Please design the hub that ties a brake's armature to the motor's shaft, for 0.8 N m both ways and 5,000 brakes a year. The armature carries magnetic flux, which must not leak through the hub.

Datum: the plane where three 0.5 thick leaf springs lie on the hub, z = 0, z rearward. Each leaf is riveted to it with a 2 mm rivet at radius 13.6, at 30°, 150° and 270°. At −30°, 90° and 210° sit the armature's own rivets, whose 3.5 heads rise to z = 1.2. The open armature, bore 13, must stop at z = −0.5, and the hub itself seats on a shim there. The shaft is 5.98, with a 2 mm wide key from z = 0.5 to 6.5, its top 3.8 from the axis. Behind z = 5.4 the hub runs in a 16 hole, and z = 7.2 is the limit.

Flux must stay out, so steel is ruled out; aluminium 6061-T6 turned from bar is light and strong enough. On the key, 0.8 N m at radius 3.4 is 235 N. It bears on 0.8 of height over the 4 mm between the key's round ends, less 1.5 for the set screw's hole: 118 MPa, well below yield.

A flange of 34 x 2.9 carries the leaves. Three 2.1 holes take their rivets, and three of 4.2 between them give the armature's rivet heads room to move. In front stands a nose of 16, exactly 0.5 high. It seats on the shim and stops the armature, so one turned face sets both.

The body is 15 across, 0.5 clear in the 16 hole, and ends at 6.7. Its bore of 6 has a broached keyway 2.02 wide. An M2.5 set screw at z = 4.3 presses on the key, which locks the hub endwise and takes out the key's play.

The model, in CadQuery:

```python
"""Brake hub. The open armature stops on its nose, which is as high as the leaves are thick."""

from math import cos, radians, sin
import cadquery as cq

LEAD_IN = 0.3
ARMATURE_T = 2.9
LEAVES = 3
LEAF_T = 0.5
RIVET_R = 13.6
RIVET_HOLE_D = 2.1
RIVET_ROOM_D = 4.2
BRAKE_FLANGE_D, BRAKE_NOSE_D, BRAKE_HUB_D, BRAKE_HUB_L = 34, 16, 15, 6.7
BRAKE_SET_D = 2.5
BRAKE_SET_Z = 4.3
BRAKE_SEAT_D = 6
SLIP = 0.02
BRAKE_KEY = (2, 6, 1.8, 4)


def polar(radius, angle):
    return radius * cos(radians(angle)), radius * sin(radians(angle))


LEAF_ANGLES = [k * 360 / LEAVES for k in range(LEAVES)]
ARMATURE_RIVETS = [polar(RIVET_R, a - 90 / LEAVES) for a in LEAF_ANGLES]
HUB_RIVETS = [polar(RIVET_R, a + 90 / LEAVES) for a in LEAF_ANGLES]


def hub_contour(flange_d, flange_t, d, length):
    """A flanged hub's outside, from its rear end to the flange's front edge."""
    return [(d / 2 - LEAD_IN, length), (d / 2, length - LEAD_IN), (d / 2, flange_t), (flange_d / 2, flange_t), (flange_d / 2, 0)]


BRAKE_HUB_CONTOUR = hub_contour(BRAKE_FLANGE_D, ARMATURE_T, BRAKE_HUB_D, BRAKE_HUB_L)

r = BRAKE_SEAT_D / 2
nose = [(BRAKE_NOSE_D / 2, 0), (BRAKE_NOSE_D / 2, -LEAF_T), (r + LEAD_IN, -LEAF_T), (r, LEAD_IN - LEAF_T)]
hub = (
    cq.Workplane("XZ")
    .polyline([(r, BRAKE_HUB_L), *BRAKE_HUB_CONTOUR, *nose])
    .close()
    .revolve(360, (0, 0, 0), (0, 1, 0))
)

rivet_holes = cq.Workplane("XY").pushPoints(HUB_RIVETS).circle(RIVET_HOLE_D / 2).extrude(ARMATURE_T)
rivet_rooms = cq.Workplane("XY").pushPoints(ARMATURE_RIVETS).circle(RIVET_ROOM_D / 2).extrude(ARMATURE_T)
hub = hub.cut(rivet_holes).cut(rivet_rooms)

# The key carries the torque; the set screw bears on it and takes out its play
width, _, _, roof = BRAKE_KEY
keyway = cq.Workplane("XY", origin=(0, 0, -LEAF_T)).box(
    roof, width + SLIP, LEAF_T + BRAKE_HUB_L, centered=(False, True, False)
)
set_hole = cq.Workplane("YZ", origin=(0, 0, BRAKE_SET_Z)).circle(BRAKE_SET_D / 2).extrude(BRAKE_HUB_D)
hub = hub.cut(keyway).cut(set_hole)

result = hub
```
